A toothed belt between two pulleys 200 mm apart needs its slack taken up by a roller inside its lower run, and this part carries that roller and sets its height. It stands square on a 4.76 mm aluminium plate with one M4 thread as datum; the roller has an 18 mm bore and is 42.6 mm long, its axis must move through at least 8 mm, and the belt presses on it with up to 180 N, 34 mm from the plate. Adjustment is made from the free end with hand tools, then stays set; 800 are needed a year.

The cheapest adjuster in parts is an eccentric: one post, one bolt. The bolt hole lies 5 mm off the post's axis, so half a turn moves the roller by 10 mm.

It is turned from 6061 bar to 17.88 mm, which gives the roller 0.12 mm of play, and is 43 mm long, for 0.4 mm of end play. Anodising gives the roller a hard surface to run on.

A milled hexagon, 19 mm across flats and 2.5 mm thick, takes a spanner while the bolt is loose. It is wider than the roller's bore and so keeps the roller on.

The 4.5 mm hole leaves 1.7 mm of wall at its thinnest. The belt's moment is 180 N x 34 mm = 6.1 N m. With 3 kN of bolt preload, 3.9 mm from the foot's nearest edge, the foot would tip at about 12 N m.

The model, in build123d:

```python
"""Tensioner post. Half a turn about its bolt lowers the roller 10 mm and takes up 1 to 1.5 mm of belt, depending on the height of the plate's thread; z runs in from the plate."""

from build123d import *

CLEAR = {2.2: 2.5, 2.5: 2.9, 3: 3.4, 3.5: 3.9, 4: 4.5, 5: 5.5, 6: 6.6}  # clearance holes
POST_D_RUN = 17.88
POST_L = 43
POST_HEAD_AF = 19
POST_HEAD_T = 2.5
POST_THROW = 5
BOTTOM = (Align.CENTER, Align.CENTER, Align.MIN)

with BuildPart() as piece:
    Cylinder(POST_D_RUN / 2, POST_L, align=BOTTOM)
    with BuildSketch(Plane.XY.offset(POST_L)):
        RegularPolygon(POST_HEAD_AF / 2, 6, major_radius=False)
    extrude(amount=POST_HEAD_T)
    with Locations((POST_THROW, 0)):
        Hole(CLEAR[4] / 2)

result = piece.part
```
